This lid closes a small terminal box on a pump, with 208 V inside. An electrician must be able to take it off with a screwdriver.

The box has a top and two side walls; front and underside are open. Datum is the pump's axis and the box's centre. The walls are 84 apart outside and 81 inside, and the top wall's outside is 42 up. The side walls end 42 down. Two ears, facing forward at 125 from the pump's axis, reach to 60 each side, with 2.8 holes for 3.5 mm tapping screws at ±53 on the centre line. The pump's shell is round, radius 88.9, and closes the back. Live pins reach 102.9, and the top wall's front edge 121.5. The box is painted steel, earthed by a lead of its own.

A cabinet panel stands at 146. There is vibration, but no load. 2,000 a year.

Front and underside can be shut by one bent sheet, so the lid is an L of 1.21 mm steel, laser cut, bent once and powder coated.

The front plate is 120 mm wide and lies on both ears, with 4 mm holes at ±53 for the two screws. With the lid on, the screw heads, on their washers, end about 130 mm from the pump's axis, well inside the cabinet. The sheet is 22 mm beyond the pins. Between it and the top wall a slot of 3.5 mm stays open, too narrow for a finger.

The lower flap goes back to the shell. It's 75 mm wide, 3 mm less than the opening on each side, so it slips between the walls even if welding has pulled them in a little. Its rear edge follows the shell at a radius of 89.9, which leaves 1 mm; touching, it would rattle and wear the paint.

The lid is earthed through its two screws, which cut into the earthed box. Bare heads would lie on the lid's powder coat and give no sure earth, and a motor lead that comes loose could make the lid live. So a toothed washer with a 3.7 mm bore lies under each head and bites through the coat. The washers must go back on whenever the lid does.

The model, in build123d:

```python
"""Terminal lid. The origin is on the pump's axis, at the height of the box's centre; z points forward and y up."""

from math import radians, sin, tan
from build123d import *

RELIEF = 3.5  # from the flap's outside up to the front plate's lower edge, which keeps clear of the bend
LID_T = 1.21
PUMP_R = 88.9
FENCE_W = 84
FENCE_EAR = 18
FENCE_OUT = 125
X, Y, Z = Vector(1, 0, 0), Vector(0, 1, 0), Vector(0, 0, 1)
LOW = (Align.CENTER, Align.CENTER, Align.MIN)


def at(point, axis=Z, across=None):
    """A place whose z points along axis."""
    return Plane(point, across or (Y if abs(axis.X) > 0.5 else X), axis).location


def up(height):
    return Pos(0, 0, height)


LID_SCREWS = [Pos(side * (FENCE_W / 2 + FENCE_EAR - 7), 0, FENCE_OUT) for side in (-1, 1)]


def rounded_line(points, radii, closed=False):
    """Lines through the points, with an arc of the given radius at each corner."""
    spans = []
    for k, (b, radius) in enumerate(zip(points, radii)):
        if not radius:
            spans.append((b, None, b))
            continue
        u, v = (points[k - 1] - b).normalized(), (points[(k + 1) % len(points)] - b).normalized()
        half = radians(u.get_angle(v)) / 2
        spans.append((b + u * (radius / tan(half)), b + (u + v).normalized() * (radius / sin(half) - radius), b + v * (radius / tan(half))))
    edges = []
    for span, following in zip(spans, spans[1:] + spans[:closed]):
        if span[1] is not None:
            edges.append(Edge.make_three_point_arc(*span))
        edges.append(Edge.make_line(span[2], following[0]))
    return Wire(edges)


def outline(points):
    """A sketch from its corners, (u, v) or (u, v, radius)."""
    return Face(rounded_line([Vector(*p[:2]) for p in points], [p[2] if len(p) > 2 else 0 for p in points], closed=True))


def oblong(u0, u1, v0, v1, radius=0):
    return outline([(u0, v0, radius), (u1, v0, radius), (u1, v1, radius), (u0, v1, radius)])


def folded(points, thickness):
    """The section of a sheet that lies to the left of the points. Bends have an inside radius of one thickness, or the point's third number."""
    spots, near, far = [Vector(*p[:2]) for p in points], [], []
    ways = [(b - a).normalized() for a, b in zip(spots, spots[1:])]
    for point, spot, u, v in zip(points, spots, ways[:1] + ways, ways + ways[-1:]):
        turn, inside = u.cross(v).Z, point[2] if len(point) > 2 else thickness
        other = spot + Z.cross(u + v) * (thickness / (1 + u.dot(v)))
        radii = (0, 0) if abs(turn) < 1e-6 else (inside + thickness, inside) if turn > 0 else (inside, inside + thickness)
        near.append((spot.X, spot.Y, radii[0]))
        far.append((other.X, other.Y, radii[1]))
    return outline(near + far[::-1])


def prism(axis, sketch, start, end, mode=Mode.ADD):
    """Extrudes a sketch along an axis. It is drawn in y and z for X, in x and z for Y, in x and y for Z."""
    plane = Plane.YZ if axis is X else Plane.XZ if axis is Y else Plane.XY
    extrude(Pos(axis * start) * (plane * sketch), amount=end - start, dir=axis, mode=mode)


def block(x0, x1, y0, y1, z0, z1, radius=0, mode=Mode.ADD):
    prism(Z, oblong(x0, x1, y0, y1, radius), z0, z1, mode)


def rods(d, places, z0, z1, mode=Mode.ADD):
    """A cylinder at each place, from z0 to z1 along the place's own z."""
    with Locations(*places), Locations(up(z0)):
        Cylinder(d / 2, z1 - z0, align=LOW, mode=mode)


def drill(d, places, z0=-5, z1=5):
    rods(d, places, z0, z1, Mode.SUBTRACT)


half, top = FENCE_W / 2, FENCE_OUT + LID_T
with BuildPart() as lid:
    block(-half - FENCE_EAR, half + FENCE_EAR, RELIEF - half, half, FENCE_OUT, top, 4)
    prism(X, folded([(0, top), (-half, top), (-half, PUMP_R - 8)], LID_T), 4.5 - half, half - 4.5)
    drill(2 * PUMP_R + 2, [at((0, 0, 0), Y)], -FENCE_W, FENCE_W)
    drill(4, LID_SCREWS)  # a toothed washer under each head bites through the coat and earths the lid

result = lid.part
```
